An expansion vessel and a make-up tank stand side by side in a cabinet and should share one base. Please design that base; 200 a year.

Take the front left fixing hole in the frame as origin, x right, y rear. The frame offers M10 holes at (0, 0), (120, 0), (0, 420) and (120, 420), in two bearers 80 mm wide that run along x. Room across is from x = -135 to 208.

The make-up tank's walls, 2 mm stainless, come without a bottom. They cover x = -105 to 195 and y = 20 to 240, are 460 mm high, and are welded on. The tank holds 30 l of glycol mix, unpressurised. The vessel weighs 30 kg full and has four feet for M5 screws at x = -65 and 155, y = 280 and 500. Its screws cannot be held from below. Its body, 280 mm across, starts 30 mm above the base, and it goes in after the base is bolted down.

Since the tank's walls have no bottom, the base can be the tank's floor as well. That saves a sheet and a seam, and it settles the material: 316 stainless, wet on top and welded to the walls.

The plate is 320 × 560 × 5 mm with 10 mm corner radii. It extends 10 mm past the tank's sides, which gives the weld a ledge, and 30 mm past the vessel's rear screws.

Thickness follows from the screws. The vessel's M5 threads are cut in the plate itself, and 5 mm gives six turns. Bending is mild: tank and vessel together cause at most about 50 N·m between the bearers, under 40 MPa.

Four 11 mm holes take the M10 bolts. The front pair is 20 mm ahead of the tank's wall, enough for the bolt heads. The rear pair lies under the vessel's body, which clears the 6.4 mm heads by over 20 mm, so these bolts must be tightened before the vessel goes on. The plate is laser-cut, with the small holes drilled and tapped, and passivated after the tank is welded.

The part in FreeCAD (millimetres):

```python
"""Deck. The origin is the middle of its underside, x right, y rear, z up.

The brief's datum, the front left fixing hole, is at (-45, -250) here.
The BEARER, DECK_X, DECK_Y and VESSEL_Y places are measured from the cabinet's middle.
"""

import FreeCAD as App
import Part
from FreeCAD import Vector

M10_CLEAR = 11
BEARER_Y, BEARER_HOLES = (-660, -240, 320, 660), (60, 220, 340)
DECK_X, DECK_Y, DECK, DECK_T = 265, -410, (320, 560), 5
VESSEL_Y = -270
VESSEL_FEET = 220


def grid(w, h, x=0, y=0):
    return [(x + i * w / 2, y + j * h / 2) for i in (-1, 1) for j in (-1, 1)]


DECK_BOLTS = [(x - DECK_X, y - DECK_Y) for x in BEARER_HOLES[1:] for y in BEARER_Y[:2]]
DECK_TAPS = grid(VESSEL_FEET, VESSEL_FEET, 0, VESSEL_Y - DECK_Y)

plate = Part.makeBox(*DECK, DECK_T, Vector(-DECK[0] / 2, -DECK[1] / 2, 0))
corners = [e for e in plate.Edges if e.BoundBox.ZLength > DECK_T / 2]
plate = plate.makeFillet(10, corners)

holes = [
    Part.makeCylinder(d / 2, DECK_T + 2, Vector(x, y, -1))
    for d, points in ((M10_CLEAR, DECK_BOLTS), (5, DECK_TAPS))
    for x, y in points
]

result = plate.cut(holes)
Part.show(result)
```
